A drone's arming plug sits on top of its deck cover, where rain and knocks reach it. Provide a mount for its socket that shelters both and lets the plug be pulled out by hand.

The datum is the middle of the socket's place on the flat cover. The socket is 62 long in x, 20 deep in y and 24 high, with M4 threads in its base at x ±25 and a 4 mm lead in the middle; screws come from below the cover. The cover's flat ends at a rounded edge, which runs at 45 degrees through x 35, y -50 and x 27, y -58. The plug is 46 wide and 16 high, centred on the socket's front face, stands 26 out toward -y, where its end is chamfered by 2 all round, and has pins 9 long. One goes on each of 50 drones a year.

I make it a C in side view, open at the front and at both ends, so fingers can grip the plug from the sides. The section is constant over 70 mm, 4 beyond each end of the socket, but for one cut corner of the foot.

The socket stands on a 5 mm foot, with two 4.5 holes for its screws and an 8 mm one for the lead. The roof is 11 thick and starts at 35, 6 above the socket. It reaches to y -38, while the plug ends at -36, so the plug stays wholly beneath it. An 8 mm back wall stands 2 behind the socket and ends in a tab at 56.

The foot runs on under the plug to a low bead. The plug can move almost 14 before it meets that, and its pins need 9; it is then lifted over the bead. A square corner of the foot at x 35, y -58 misses the cover's flat: it hangs almost 6 over the rounded edge, with 3 of air beneath. So I cut this corner off at 45 degrees, 9 along each side, and the foot ends just over 0.5 inside the flat. The cut starts at x 26, beside the plug, which ends at 23. PA12 powder printing suits 50 a year and needs no tool.

The part in FreeCAD (millimetres):

```python
"""Arming bracket."""

import math
import FreeCAD as App
import Part
from FreeCAD import Vector

CABLE_HOLE = 8
ARMING_BASE = (62, 20, 24)
ARMING_PITCH = 50
BRACKET_LENGTH, BRACKET_FOOT, BRACKET_ROOF, BRACKET_BACK, BRACKET_BEAD = 70, (-58, 5), (-38, 35, 46), (8, 56), 12  # from the socket's middle: how far foot and roof reach, and their heights
BRACKET_CUT = 9  # along each side of the foot's corner, which would overhang the cover's rounded edge
THREAD = {3: (0.5, 3.4, 5.5, 2.5, 5.5, 4.5), 4: (0.7, 4.5, 7, 3, 7, 5), 5: (0.8, 5.5, 8.5, 4, 8, 6.2),
          6: (1, 6.6, 10, 5, 10, 7), 8: (1.25, 9, 13, 6, 13, 9.5), 10: (1.5, 11, 16, 8, 16, 11.4)}
Z = Vector(0, 0, 1)
SIDES = (1, -1)


def hole(points, out, d, depth):
    """Holes from the face that looks along out."""
    return [Part.makeCylinder(d / 2, depth, p, -out) for p in points]


def clear(points, out, m, depth):
    return hole(points, out, THREAD[m][1], depth)


def outline(*corners):
    """A face through (x, y) corners, or (x, y, radius) where they are rounded."""
    points = [Vector(c[0], c[1], 0) for c in corners]
    arcs, ends = [], []  # ends: where each corner begins and where it is left
    for i, (corner, p) in enumerate(zip(corners, points)):
        if len(corner) < 3:
            ends.append((p, p))
            continue
        radius = corner[2]
        back = (points[i - 1] - p).normalize()
        ahead = (points[(i + 1) % len(points)] - p).normalize()
        half = back.getAngle(ahead) / 2
        reach = radius / math.tan(half)
        start, end = p + back * reach, p + ahead * reach
        middle = p + (back + ahead).normalize() * (radius / math.sin(half) - radius)
        arcs.append((i, Part.Arc(start, middle, end).toShape()))
        ends.append((start, end))
    arcs = dict(arcs)
    edges = []
    for i in range(len(points)):
        if i in arcs:
            edges.append(arcs[i])
        edges.append(Part.LineSegment(ends[i][1], ends[(i + 1) % len(points)][0]).toShape())
    return Part.Face(Part.Wire(edges))


def pair(at, pitch, z=0):
    return [Vector(at[0] + s * pitch / 2, at[1], z) for s in SIDES]


def make_arming_bracket():
    """Stands on the deck cover. Its roof keeps rain and knocks off the arming plug, which pulls out toward -y."""
    (toe, foot), (nose, ceiling, roof), (t, tab), bead = BRACKET_FOOT, BRACKET_ROOF, BRACKET_BACK, BRACKET_BEAD
    wall = ARMING_BASE[1] / 2 + 2
    end, cut = BRACKET_LENGTH / 2, BRACKET_CUT
    side = outline((wall + t, 0), (wall + t, tab, 3), (wall, tab, 3), (wall, roof, 3), (nose, roof, 6), (nose, ceiling, 4), (wall, ceiling, 2), (wall, foot, 1.5),
                   (toe + bead, foot, 2), (toe + bead - 2, bead - 2, 3), (toe, bead - 2, 5), (toe, 0))
    # the outline's x and y become y and z
    upright = App.Placement(Vector(-end, 0, 0), App.Rotation(Vector(1, 1, 1), 120))
    bracket = side.transformed(upright.toMatrix()).extrude(Vector(BRACKET_LENGTH, 0, 0))
    tools = clear(pair((0, 0), ARMING_PITCH), -Z, 4, foot)
    tools += hole([Vector(0, 0, 0)], -Z, CABLE_HOLE, foot)
    tools.append(outline((end + 1, toe - 1), (end + 1, toe + cut + 1), (end - cut - 1, toe - 1)).extrude(Z * bead))  # keeps the foot on the cover's flat
    return bracket.cut(tools).removeSplitter()


result = make_arming_bracket()
Part.show(result)
```
